At the bottom of a vacuum furnace, a slender ceramic column carries the crucible. We need the base that it stands on.

Heights are from the bottom of a round recess in the chamber's floor, 44 mm across and 3 mm deep. The column's lowest block is 44 mm across; its underside lies at 43 mm and has a socket of 25 mm diameter, 6 mm deep. The crucible sits 435 mm above that joint, in a holder of 46 mm that has 2 mm to spare on each side in its tube. The whole column weighs under 2 kg.

A thermocouple of 6 mm runs up the centre. A pump pipe of 24 mm bore opens beside the base, its axis 23 mm up and its mouth 28 mm from the centre; gas must get to it freely. It stays below 180 °C. 30 a year.

Squareness matters more than strength here. An error of 0.02 mm across the 42 mm foot becomes 0.02 × 478 / 42 = 0.23 mm at the crucible, over a tenth of the holder's room. So the base is one turned piece of 304, with its foot faced parallel to the shoulder round the spigot, which carries the first block.

The foot is 43.9 mm across, 0.1 mm under the recess. On top, a spigot of 24.92 mm centres the first block; it is 5.5 mm high, so the block rests on its face and not on the spigot's end.

A plain cylinder would leave only 6 mm in front of the pump's mouth. I turn a waist of 24 mm between 6 and 37 mm up, which spans the whole mouth and widens the gap to 16 mm. The waist still has an 8 mm wall round the 8 mm bore for the thermocouple, ample for 20 N.

The edges of foot and top have 0.8 mm chamfers.

CAD program (build123d, mm):

```python
"""Pedestal stand."""

from collections import namedtuple
from build123d import *

UP = (0, 0, 1)
SIDES = (-1, 1)
CUT = Mode.SUBTRACT
SLOT = 15
UPRIGHT_X = 36
RAIL_PITCH = 60
Support = namedtuple("Support", "journal stub collar rings pilot pitch flange square")  # a support unit and the screw's end in it
FK10 = Support(journal=10, stub=8, collar=16, rings=19, pilot=34, pitch=29.7, flange=52, square=42)  # within the core of Tr16 x 4, which is 11.5 by ISO 2904
Bearing = namedtuple("Bearing", "bore outside width ring journal shoulder clear")  # a tail bearing, the screw's m5 journal and shoulder, and the hole under it
BEARING_608 = Bearing(8, 22, 7, ring=12.5, journal=8.008, shoulder=10.5, clear=20)
OVERRUN = 3  # from each limit sensor's switching point to the hard stop
SEATED, OVERTRAVEL = 445, 2  # the lift seats the closure, and goes on into the cushions before its upper sensor switches
CLOSURE_FLOAT = OVERTRAVEL + OVERRUN
Stage = namedtuple("Stage", "name y foot head tail rail holes nut blocks flag range lead support bearing bolts")
LOADING = Stage("Loading", y=235, foot=72, head=776, tail=72, rail=(86, 776), holes=range(96, 776, RAIL_PITCH), nut=232, blocks=(-24, 24), flag=10,
                range=(-30, SEATED + CLOSURE_FLOAT), lead=4, support=FK10, bearing=BEARING_608,
                bolts=[(s * (UPRIGHT_X - SLOT), z) for s in SIDES for z in range(395, 700, 100)] + [(s * (UPRIGHT_X + SLOT), z) for s in SIDES for z in (804, 832)])
LOADING_SADDLE_Z = (-46, 78)
SHELF_TOP = LOADING.nut + LOADING_SADDLE_Z[1]
CUSHION_H = 16
CUP_Z = SHELF_TOP + CUSHION_H
CUP_FOOT_T = 8
CUP_FLOOR = CUP_Z + CUP_FOOT_T
STAND_TOP = 377
PEDESTAL_D = 44
STAND_H = STAND_TOP - CUP_FLOOR
STAND_WAIST = (PEDESTAL_D, 24, 6, STAND_H - 6)  # for the gas to pass
SPIGOT_D = 25
SPIGOT_H = 6
PEDESTAL_BORE = 8
PEDESTAL_CHAMFER = 0.8
SPIGOT_PLAY = 0.08


def outline(points):
    """A polygon of (u, v) or (u, v, corner radius)."""
    with BuildSketch() as shape:
        Polygon(*[p[:2] for p in points], align=None)
        for u, v, radius in (p for p in points if len(p) == 3):
            fillet(shape.vertices().sort_by_distance((u, v, 0))[0], radius)
    return shape.sketch


def turned(profile, origin=(0, 0, 0), way=UP, mode=Mode.ADD):
    """A profile of (radius, height) revolved about way."""
    frame = Plane(origin, z_dir=way)
    revolve(Plane(origin, x_dir=frame.x_dir, z_dir=-frame.y_dir) * outline(profile), Axis(origin, way), mode=mode)


def sleeve(outside, inside, z0, z1, mode=Mode.ADD):
    turned([(inside / 2, z0), (outside / 2, z0), (outside / 2, z1), (inside / 2, z1)], mode=mode)


def pedestal_section(diameter, height):
    """A cylinder with a spigot on top and a bore for the thermocouple."""
    r, spigot, edge = diameter / 2, (SPIGOT_D - SPIGOT_PLAY) / 2, PEDESTAL_CHAMFER
    turned([(PEDESTAL_BORE / 2, 0), (r - edge, 0), (r, edge), (r, height - edge), (r - edge, height), (spigot, height), (spigot, height + SPIGOT_H - 0.5), (PEDESTAL_BORE / 2, height + SPIGOT_H - 0.5)])


with BuildPart() as stand:
    pedestal_section(PEDESTAL_D - 0.1, STAND_H)
    sleeve(*STAND_WAIST, CUT)

result = stand.part
```
